This plate grips branches up to 30 mm thick from above and draws them into a shredder. Eleven stand along one driven roller.

- It is fixed round a rolled steel tube of 114.3 mm nominal diameter, whose real size varies, and must run true on it.
- From the tube's axis, fixed or moving parts leave a free radius of 155 mm in this plate's own plane. Fixed bars, 12 mm thick and 50 mm to either side of the plate's middle, pass 65 mm above the axis.
- A second roller turns the other way, 230 mm below. Its tube is also 114.3 mm, and its 8 mm tooth plates pass 50 mm to either side of this plate's middle.
- The roller turns at 116 r/min. A jam takes 740 N m, and the drive lets go at 1,750 N m; one plate may take it all.
- Soil and stones come in with the wood.
- Yearly need: 550.

Abrasion and a jam on a single point decide the material: 8 mm wear plate of 450 HB, laser cut and preheated for welding. Six points reach about 125 mm from the axis, with pockets some 56 mm deep between them that take a 30 mm branch.

If one tip holds the whole 1,750 N m, it sees 14 kN. Bending then peaks at about 1,050 MPa a few millimetres behind the tip, under the plate's yield of about 1,200; at 740 N m it is about 450. Corners are rounded to 2 mm.

The bore is 2 mm larger than the tube, to pass over one that is rolled oversize. Three nibs, 8 mm wide, reach in to 0.1 mm from the nominal tube. They centre the star, and are quickly dressed to suit the tube in hand.

The model, in OpenSCAD:

```openscad
// Star.

$fn = 96;

ROLLER_TUBE = 114.3;
STAR_POINTS = 6;
STAR_TIP_R = 125;
STAR_ROOT_R = 68;
STAR_T = 8;
PLATE_PLAY = 2;
NIB_W = 8;
NIB_PLAY = 0.1;
CORNER_R = 2;
eps = 0.01;

function polar(r, angle) = [r * cos(angle), r * sin(angle)];

module plate_bore() {
    difference() {
        circle(d = ROLLER_TUBE + PLATE_PLAY, $fn = 360);
        for (k = [0 : 2])
            rotate(k * 120)
                translate([ROLLER_TUBE / 2 + NIB_PLAY, -NIB_W / 2])
                    square([PLATE_PLAY, NIB_W]);
    }
}

module outline() {
    // Round the tips and the roots
    offset(r = -CORNER_R)
        offset(r = 2 * CORNER_R)
            offset(delta = -CORNER_R)
                polygon([
                    for (k = [0 : 2 * STAR_POINTS - 1])
                        polar(k % 2 == 1 ? STAR_ROOT_R : STAR_TIP_R + 2, k * 180 / STAR_POINTS)
                ]);
}

module star() {
    difference() {
        linear_extrude(height = STAR_T)
            outline();
        translate([0, 0, -eps])
            linear_extrude(height = STAR_T + 2 * eps)
                plate_bore();
    }
}

star();
```
